- Joins a carbon foot keel to the bearing and hub of a twisting ankle, and carries two stop buffers.
- Datum: keel face z = 0, twist axis, toe toward +x.
- Keel: four M6 screws on a 36 mm square, reaching z = 9. It slopes down from x = 35 and bends up toward this part under load.
- Bearing race: bore 35, outside 52, underside at z = 10.
- Hub: spigot 24.98 mm ending at z = 13; a shim, 25 × 34.9 mm, under its shoulder at z = 15; four M6 threads on radius 8.5 at 0°, 90°, 180° and 270°, screwed from below; 4 mm dowel at (6.5, 6.5) down to z = 8.
- Buffers: M4 studs 5 mm long at x = 40, z = 19, seats at y = ±31.
- A tab turns between the buffers, and a 72 mm disc above z = 16.5; the disc's twelve screw heads, 7 mm wide on radius 32, hang down to z = 12.5.
- Loads: 150 N m and 1,200 N; 280 N m in a stumble; 1.1 kN on a buffer.
- Touches carbon and sweat. 3 a year.

Everything here hangs on one small plate, so I mill it from 7075-T6, from the top first and then from below; the M4 holes in the lugs are drilled and tapped from the sides. It still needs anodising, because bare aluminium corrodes against carbon.

The plate is 10 mm thick, which gives the keel screws 9 mm of thread and keeps their tips 1 mm under the race. In a stumble two of them pull with 280 / (2 × 0.036) = 3.9 kN each. A boss of 34.9 mm centres the race and carries the shim at z = 15, with a 25 mm register for the spigot. The hub screws' heads sink 6.5 mm into the underside, clear of the keel.

From x = 30 the underside is rolled off on a 50 mm radius, so the bending keel lies on a curve and not on an edge.

The plate widens from 56 to 72 mm in front for the two buffer lugs, each 14 × 5 mm. A push of 1.1 kN, 9 mm above the plate, gives about 170 MPa at a lug's foot.

The model, in build123d:

```python
"""Foot plate. Carries the bearing race and the hub, holds the stop's buffers on two lugs, and takes the keel on a four-hole adapter pattern."""

import math
from build123d import *

CLEAR = {2.5: 2.9, 3: 3.4, 4: 4.5, 5: 5.5, 6: 6.6}
SMALL_LEAD_IN = 0.3
ADAPTER_SQUARE = 36  # four-hole prosthetic adapter: M6 on a 36 mm square
THRUST_BORE = 35
CAGE_T = 2
WASHER_T = 1
RACE_T = 3.5
REGISTER_D, REGISTER_L, REGISTER_ROOM = 25, 2, 0.3
RETAINER_T = 5
HUB_SCREW_R = 8.5
HUB_DOWEL_AT = (6.5, 6.5)
HUB_DOWEL_D = 4
FOOT_PLATE_Z, FOOT_PLATE_X, FOOT_PLATE_W, FOOT_PLATE_T, FOOT_PLATE_R, FOOT_BOSS_H = 47, (-28, 47), 56, 10, 7, 5
FOOT_FLARE_X, FOOT_BOSS_PLAY = (10, 28), 0.1
NOSE_X, NOSE_R = 30, 50  # the underside is rolled off, so that the bent keel lies on a curve
FOOT_BORE_D, FOOT_BORE_H, FOOT_DOWEL_DEPTH = 11, 6.5, 5  # counterbores of the hub screws, and the dowel's hole
TAB_R = 48
TAB_TIP = 3
TAB_TAPER = 20
STOP_ANGLE = 17
BUFFER_D, BUFFER_L, BUFFER_X, LUG_L, LUG_T, LUG_H, LUG_R, LUG_BLEND = 10, 15, 40, 14, 5, 15, 3, 2
DOWEL_ROOM = 0.2
RACE_Z = FOOT_PLATE_Z + FOOT_PLATE_T
RETAINER_Z = RACE_Z + RACE_T + CAGE_T + WASHER_T
FOOT_BOSS_TOP = FOOT_PLATE_T + FOOT_BOSS_H
FOOT_PLATE_H = FOOT_PLATE_T + LUG_H
FOOT_RECESS_H = REGISTER_L + REGISTER_ROOM
BUFFER_Z = RETAINER_Z + RETAINER_T / 2
BASE = (Align.CENTER, Align.CENTER, Align.MIN)
HANG = (Align.CENTER, Align.CENTER, Align.MAX)


def polar(radius, angles):
    return [(radius * math.cos(math.radians(a)), radius * math.sin(math.radians(a))) for a in angles]


def corners(x, y):
    return [(i * x / 2, j * y / 2) for i, j in ((1, 1), (-1, 1), (-1, -1), (1, -1))]


QUARTERS = (0, 90, 180, 270)
ADAPTER_BOLTS = corners(ADAPTER_SQUARE, ADAPTER_SQUARE)
HUB_SCREWS = polar(HUB_SCREW_R, QUARTERS)
TAB_FLANK = TAB_R * math.sin(math.radians(TAB_TAPER)) + TAB_TIP / 2 * math.cos(math.radians(TAB_TAPER))
LUG_Y = round(TAB_FLANK - (BUFFER_X - BUFFER_D / 2) * math.sin(math.radians(TAB_TAPER - STOP_ANGLE)) + BUFFER_L, 1)


def foot_plate_outline():
    side = [(FOOT_PLATE_X[0], FOOT_PLATE_W / 2), (FOOT_FLARE_X[0], FOOT_PLATE_W / 2), (FOOT_FLARE_X[1], LUG_Y + LUG_T), (FOOT_PLATE_X[1], LUG_Y + LUG_T)]
    with BuildSketch() as outline:
        Polygon(*[(x, -y) for x, y in side], *side[::-1], align=None)
        fillet(outline.vertices().group_by(Axis.X)[-1], LUG_R)
        fillet([v for v in outline.vertices() if v.X < NOSE_X], FOOT_PLATE_R)
    return outline.sketch


outline, front = foot_plate_outline(), FOOT_PLATE_X[1]
with BuildPart() as plate:
    extrude(outline, amount=FOOT_PLATE_T)
    with Locations([(front, side * (LUG_Y + LUG_T / 2), FOOT_PLATE_T) for side in (-1, 1)]):
        Box(LUG_L, LUG_T, LUG_H, align=(Align.MAX, Align.CENTER, Align.MIN))
    fillet([e for e in plate.edges().filter_by(Axis.X) if abs(abs(e.center().Y) - LUG_Y) < 0.01 and abs(e.center().Z - FOOT_PLATE_T) < 0.01], LUG_BLEND)
    extrude(outline, amount=FOOT_PLATE_H, mode=Mode.INTERSECT)
    with BuildSketch(Plane.XZ):
        with Locations((NOSE_X, 0)):
            Rectangle(NOSE_R / 2, FOOT_PLATE_T, align=Align.MIN)
            with Locations((0, NOSE_R)):
                Circle(NOSE_R, mode=Mode.SUBTRACT)
    extrude(amount=FOOT_PLATE_W, both=True, mode=Mode.SUBTRACT)
    Cylinder((THRUST_BORE - FOOT_BOSS_PLAY) / 2, FOOT_BOSS_TOP, align=BASE)
    with Locations((0, 0, FOOT_BOSS_TOP)):
        Hole(REGISTER_D / 2, FOOT_RECESS_H)
        Cone(REGISTER_D / 2, REGISTER_D / 2 + SMALL_LEAD_IN, SMALL_LEAD_IN, align=HANG, mode=Mode.SUBTRACT)
        with Locations(HUB_DOWEL_AT):
            Hole((HUB_DOWEL_D + DOWEL_ROOM) / 2, FOOT_RECESS_H + FOOT_DOWEL_DEPTH)
    with Locations([Pos(x, y) * Rot(180, 0, 0) for x, y in HUB_SCREWS]):
        CounterBoreHole(CLEAR[6] / 2, FOOT_BORE_D / 2, FOOT_BORE_H, FOOT_BOSS_TOP)
    with Locations(ADAPTER_BOLTS):
        Cylinder(6 / 2, FOOT_PLATE_T, align=BASE, mode=Mode.SUBTRACT)
    with BuildSketch(Plane.XZ):  # M4 for the buffers' studs
        with Locations((BUFFER_X, BUFFER_Z - FOOT_PLATE_Z)):
            Circle(4 / 2)
    extrude(amount=FOOT_PLATE_W, both=True, mode=Mode.SUBTRACT)

result = plate.part
```
